Design the screw that holds a cart's plastic tub, its steel cradle and a brace foot together. It goes in from inside the tub, through the 3 mm polypropylene floor with a 12.5 mm hole, then through 2.5 mm and 3 mm of steel with 9 mm holes. A standard M8 lock nut goes on below, without a washer. The joint must stay tight for years through summer heat, although polypropylene creeps. The brace pulls down on it with about 800 N. Soil and shovels pass over the head. Two per cart, 80,000 a year.

An ordinary M8 bolt tightened to 10 Nm pulls with about 6 kN. Even under a 24 mm head that puts some 19 MPa on the floor, and polypropylene would creep away until the joint is loose.

So the plastic is left out of the clamping. A shoulder of 12 mm diameter, exactly as long as the floor is thick, 3 mm, passes through it and seats on the steel cradle. The nut then clamps steel on steel, and the 24 mm flange only keeps the floor from lifting.

The M8 part is 18 mm long: 5.5 mm of steel, 9.2 mm of nut and about 3 mm to spare. The head, with its 13 mm hexagon, stands 6 mm above the floor.

Shoulder, flange and hexagon are all shapes that cold heading forms without cutting, which suits the number. It is C10C wire with a rolled thread, zinc plated.

CAD program (CadQuery, mm):

```python
"""Brace screw."""

import math

import cadquery as cq

STRIP_T = 3
YOKE_T = 5
BOLT_D = 8
PIVOT_D = 10
STOUT_D = 12
PIVOT_FLANGE, PIVOT_FLATS, PIVOT_HEAD_H = 2, 13, 6
FLOAT = 1  # end play of what turns, with room for the powder coat
LONG_SHOULDER, SHORT_SHOULDER, HINGE_SHOULDER = YOKE_T + FLOAT, YOKE_T + STRIP_T + FLOAT, 12
WALL = 3
SHOULDER_BOLTS = {
    "Long pivot": (STOUT_D, LONG_SHOULDER, 23, 20),
    "Hinge pivot": (PIVOT_D, HINGE_SHOULDER, 13, 16),
    "Short pivot": (PIVOT_D, SHORT_SHOULDER, 13, 16),
    # These pass through the tub's wall and seat on the steel behind it, so the plastic takes none of the nut's pull
    "Long screw": (STOUT_D, WALL, 28, 24),
    "Brace screw": (STOUT_D, WALL, 18, 24),
    "Screw": (STOUT_D, WALL, 14, 20),
}
name = "Brace screw"

diameter, shoulder, thread, head = SHOULDER_BOLTS[name]
bolt = (
    cq.Workplane("XY")
    .polygon(6, PIVOT_FLATS / math.cos(math.pi / 6))
    .extrude(PIVOT_HEAD_H)
    .union(cq.Workplane("XY").circle(head / 2).extrude(PIVOT_FLANGE))
    .union(cq.Workplane("XY").circle(diameter / 2).extrude(-shoulder))
    .union(cq.Workplane("XY").circle(BOLT_D / 2).extrude(-(shoulder + thread)))
    .faces("<Z")
    .edges()
    .chamfer(0.8)
)

result = bolt
```
